- Datum: a lead screw's axis, u measured sideways from it; mm.
- The part joins the screw's nut to the plate that it drives, and meets a rubber buffer at each end of travel.
- Nut: body 10.2 across, flange 22 across, four M3 threads on a 16 circle at 45°.
- Driven plate: its edge is at u 23, its top 1 above the axis, with M3 threads at u 28 and 36.
- Buffers: 10 across, centred at u −17, level with the axis, one ahead and one behind.
- Surface under the screw: 22 below the axis.
- Load: 50 N along the screw in motion, 125 N at a stall.
- A sensor flag is clamped on top by the same two screws that hold the part to the plate.
- Needed: 600 a year, for two axes of one machine.

The nut sits beside the plate and not under it, so the block needs a body round the screw and a tongue that reaches over the plate's edge. That L shape is milled from 6061 bar and anodised.

The body runs from u −22 to 13 and 12 mm above and below the axis. Its left end covers the buffer's full 10 mm face. A 10.4 mm hole lets the nut's body through, and four 3.4 mm holes take the flange's screws.

The tongue is 11 mm high, reaches u 41 and starts 1 mm above the axis, flat on the plate. A 6.5 mm radius joins it to the body and ends before the plate's edge.

If the plate jams, 125 N bends the tongue at the first screw with 125 × 28 = 3,500 N·mm. Across its 12 mm width that gives about 14 MPa. In motion, each of the two screws, 8 mm apart, holds about 50 × 32 / 8 = 200 N sideways.

The part in CadQuery (millimetres):

```python
"""Nut block. The screw's axis is z, u runs along x, and y points up."""

from math import cos, radians, sin
import cadquery as cq

CLEAR = {2.5: 2.9, 3: 3.4, 4: 4.5, 5: 5.5}
NUT_CIRCLE = 16
NUT_HOLES = [(NUT_CIRCLE / 2 * cos(radians(a)), NUT_CIRCLE / 2 * sin(radians(a))) for a in (45, 135, 225, 315)]
MOUNT_HALF = 22
NUT_BLOCK_T, NUT_BLOCK_H, TONGUE_U, TONGUE_END, TONGUE_Z = 12, 12, (28, 36), 41, 1
TONGUE_SCREWS = [(u, 0) for u in TONGUE_U]

h, t = NUT_BLOCK_H, NUT_BLOCK_T
block = (
    cq.Workplane("XY")
    .polyline([(-MOUNT_HALF, -h), (13, -h), (13, TONGUE_Z), (TONGUE_END, TONGUE_Z), (TONGUE_END, h), (-MOUNT_HALF, h)])
    .close()
    .extrude(t / 2, both=True)
    .edges(cq.selectors.NearestToPointSelector((13, TONGUE_Z, 0)))
    .fillet(6.5)
    .edges("|Z and (<X or <Y)")
    .fillet(2)
)
block = (
    block.faces(">Z")
    .workplane(origin=(0, 0, 0))
    .hole(10.4)
    .pushPoints(NUT_HOLES)
    .hole(CLEAR[3])
)
tongue_holes = (
    cq.Workplane("XZ", origin=(0, h, 0))
    .pushPoints(TONGUE_SCREWS)
    .circle(CLEAR[3] / 2)
    .extrude(h - TONGUE_Z)
)

result = block.cut(tongue_holes)
```
